Design the roll-control flap of a drone's right wing. Datum: the hinge line, from the inboard rib's face outward.

- Opening: 325 mm between rib faces. Both ribs hold bushes for 2 × 20 mm steel pins.
- The wing is about 13 mm thick at the hinge inboard and 10.5 mm outboard. Its trailing edge lies 47 mm behind the hinge inboard and 39 mm outboard, 3.4 mm below it.
- A control horn is glued underneath at 108 mm, on a 4 mm peg 1 mm behind the hinge line.
- A fixed 2 mm plate at 125 mm, ending 2.5 mm ahead of the hinge line, holds the flap endwise.
- The wing's skins end 4.6 mm ahead of the hinge line. The web that closes the wing stands 7.2 mm ahead of it, and the plate's foot on that web 5.9 mm.
- Travel: 20° each way; air load about 9 N.
- It must come off a finished wing.
- −10 to +40 °C, in sun.
- 40 a year.

A finished wing can't be spread to free fixed pins, so the pins retract. Each slides in a bore in the flap's nose and is pushed out into its rib's bush through a 22 mm slot underneath. A set screw in a brass insert, 4.5 mm from the end, then locks it.

The flap is 320 mm long, with 2.5 mm free at each end. Nylon grows by about 0.1 mm per metre and kelvin: 197 mm from the plate to the outboard end, over 40 K, is some 0.8 mm. A 2.3 mm groove in the nose takes the plate, so growth runs both ways from beside the horn.

The nose is round about the hinge, 5.2 mm in radius falling to 4.5. Behind it the body is hollow with 0.9 mm skins and open at both ends, where the powder comes out. PA12 is sintered in one piece and painted.

The part in CadQuery (millimetres):

```python
"""Right aileron. x runs aft and z up from the hinge line; y runs outward from the aircraft's middle, so the inboard rib's face is at y = 975."""

import cadquery as cq

WING_ROOT, WING_TIP = 71, 1750
WING_ROWS = [(WING_ROOT, -94, 174), (570, -85, 161), (1070, -73, 149), (1300, -59, 143), (1400, -39, 142), (1500, -3, 150), (1650, 72, 165), (WING_TIP, 137, 176)]
PIN_SEAT = 2.2
AILERON_Y = (975, 1300)
AILERON_HINGE = (104, 3.4)
AILERON_R = (5.2, 4.5)
END_GAP = 2.5
WING_SERVO_Y = 1081
PIN_GUIDE = 9
PIN_SLOT = (4, 22)
PIN_SCREW_IN = 4.5
STAY_Y, STAY_T, STAY_PLAY, STAY_CORE = 1100, 2, 0.3, 4


def blend(rows, x):
    """The row at x on smooth curves through the rows that never overshoot them."""
    rates = [[(v - u) / (b[0] - a[0]) for u, v in zip(a, b)] for a, b in zip(rows, rows[1:])]
    slopes = [rates[0], *([2 * p * q / (p + q) if p * q > 0 else 0 for p, q in zip(a, b)] for a, b in zip(rates, rates[1:])), rates[-1]]
    if not rows[0][0] < x < rows[-1][0]:
        k = 0 if x <= rows[0][0] else -1
        return [v + s * (x - rows[k][0]) for v, s in zip(rows[k], slopes[k])]
    k = max(i for i, row in enumerate(rows) if row[0] < x)
    h = rows[k + 1][0] - rows[k][0]
    t = (x - rows[k][0]) / h
    return [(1 + 2 * t) * (1 - t) ** 2 * a + t * (1 - t) ** 2 * h * p + t * t * (3 - 2 * t) * b + t * t * (t - 1) * h * q for a, b, p, q in zip(rows[k], rows[k + 1], slopes[k], slopes[k + 1])]


def flap(stations_):
    """A hollow control surface about its hinge line on y; stations: span, nose radius, trailing edge x and z."""
    outer, inner = [], []
    for y, r, x, z in stations_:
        section = cq.Workplane("XZ", origin=(0, y, 0))
        outer.append(section.moveTo(0, -r).threePointArc((-r, 0), (0, r)).lineTo(x, z + 0.4).lineTo(x, z - 0.4).close().val())

        def over(f):
            return x * f, r + (z + 0.4 - r) * f - 0.9

        def under(f):
            return x * f, -r + (z - 0.4 + r) * f + 0.9

        inner.append(section.polyline([over(0.13), over(0.75), under(0.75), under(0.13)]).close().val())
    hollow = cq.Workplane(obj=cq.Solid.makeLoft(inner, True))
    return cq.Workplane(obj=cq.Solid.makeLoft(outer, True)).cut(hollow)


HORN_FACE_Y = WING_SERVO_Y + 4
AILERON_STATIONS = [(y, r, round(blend(WING_ROWS, y)[2]) - AILERON_HINGE[0], -AILERON_HINGE[1]) for y, r in zip((AILERON_Y[0] + END_GAP, AILERON_Y[1] - END_GAP), AILERON_R)]
HORN_Y = HORN_FACE_Y - 2
AILERON_ENDS = [(y + e * END_GAP, e) for y, e in zip(AILERON_Y, (1, -1))]  # span, and the way inward


def make_right_aileron():
    """Each hinge pin is slid out into its rib's bush through a slot in the underside and held by a set screw, so the aileron comes off a finished wing. The stay runs in the groove of its nose."""
    aileron = flap(AILERON_STATIONS)
    aileron = aileron.cut(cq.Workplane("XY", origin=(1, HORN_Y, 1)).circle(4.2 / 2).extrude(-9))
    for y, e in AILERON_ENDS:
        pin = cq.Workplane("XZ", origin=(0, y, 0)).circle(PIN_SEAT / 2).extrude(-e * (PIN_GUIDE + 1))
        screw = cq.Workplane("XY", origin=(0, y + e * PIN_SCREW_IN, -0.5)).circle(3 / 2).extrude(-8)
        slot_top = PIN_SEAT / 2 + 0.4
        slot = (
            cq.Workplane("XY", origin=(0, y + e * (PIN_GUIDE + PIN_SLOT[1] / 2), slot_top))
            .rect(*PIN_SLOT)
            .extrude(-(slot_top + 8))
        )
        aileron = aileron.cut(pin).cut(screw).cut(slot)
    stay = cq.Workplane("XZ", origin=(0, STAY_Y, 0))
    core = stay.circle(STAY_CORE / 2).extrude(5, both=True)
    groove = stay.moveTo(-4.25, 0).rect(7.5, 16).extrude((STAY_T + STAY_PLAY) / 2, both=True).cut(core)
    return aileron.cut(groove)


result = make_right_aileron()
```
